An M2 adjusting screw moves a miniature slide by 3 mm, and this nut is its fixed point. The nut stands in a pocket 2.55 mm along the screw and 3.55 mm across, with 0.8 mm corners, whose floor lies 5 mm below the face on which the slide runs. The pocket itself is only 1.2 mm deep, as it is sunk in the floor of the slide's way, 3.8 mm below that face; the rest of the nut stands free in the way. The screw's axis lies 1.7 mm below that face. The slide passes over the nut with a groove 3.8 mm wide, its roof 0.2 mm above the face. A spring 3.2 mm across pushes on one side of the nut with up to 18 N while the screw pulls back with about as much, so some 4 N of drag remains. It is turned by hand, now and then, with a trace of grease. Two go into each product, 600 a year.

Spring and screw nearly cancel, so the nut needs a good thread and a firm stand more than strength. Brass C360 suits a steel screw that is turned by hand.

Drawn bar of 2.5 x 3.5 mm with 0.8 mm corners is not a stock size, and 600 nuts at 5 mm and a 1 mm saw cut take only 3.6 m a year, too little to have drawn. So the outline is milled, as a row of posts on a stock bar, and fits the pocket with 0.05 mm for retaining compound. The nuts are then sawn off, finished to 5 mm and threaded in a jig.

At 5 mm high the nut stands on the pocket's floor and ends level with the running face, 0.2 mm under the groove's roof. At 3.5 mm wide it clears the groove by 0.15 mm on each side. The corners leave a flat 1.9 mm wide, so the spring bears above and below the thread, on about half of its end coil, which is enough for 18 N. The M2 thread runs through all 2.5 mm, 1.7 mm below the top, and so has six turns.

CAD program (CadQuery, mm):

```python
"""Fine nut."""

import cadquery as cq

FINE_R = 0.8
FINE_AXIS = -1.7
FINE_NUT_L, FINE_NUT_W, FINE_NUT_H = 2.5, 3.5, 5  # stands in a pocket of the way's floor
TAP_D = 2

nut = (
    cq.Workplane("XY")
    .rect(FINE_NUT_L, FINE_NUT_W)
    .extrude(-FINE_NUT_H)
    .edges("|Z")
    .fillet(FINE_R)
)

tap = (
    cq.Workplane("YZ", origin=(0, 0, FINE_AXIS))
    .circle(TAP_D / 2)
    .extrude(FINE_NUT_L, both=True)
)

result = nut.cut(tap)
```
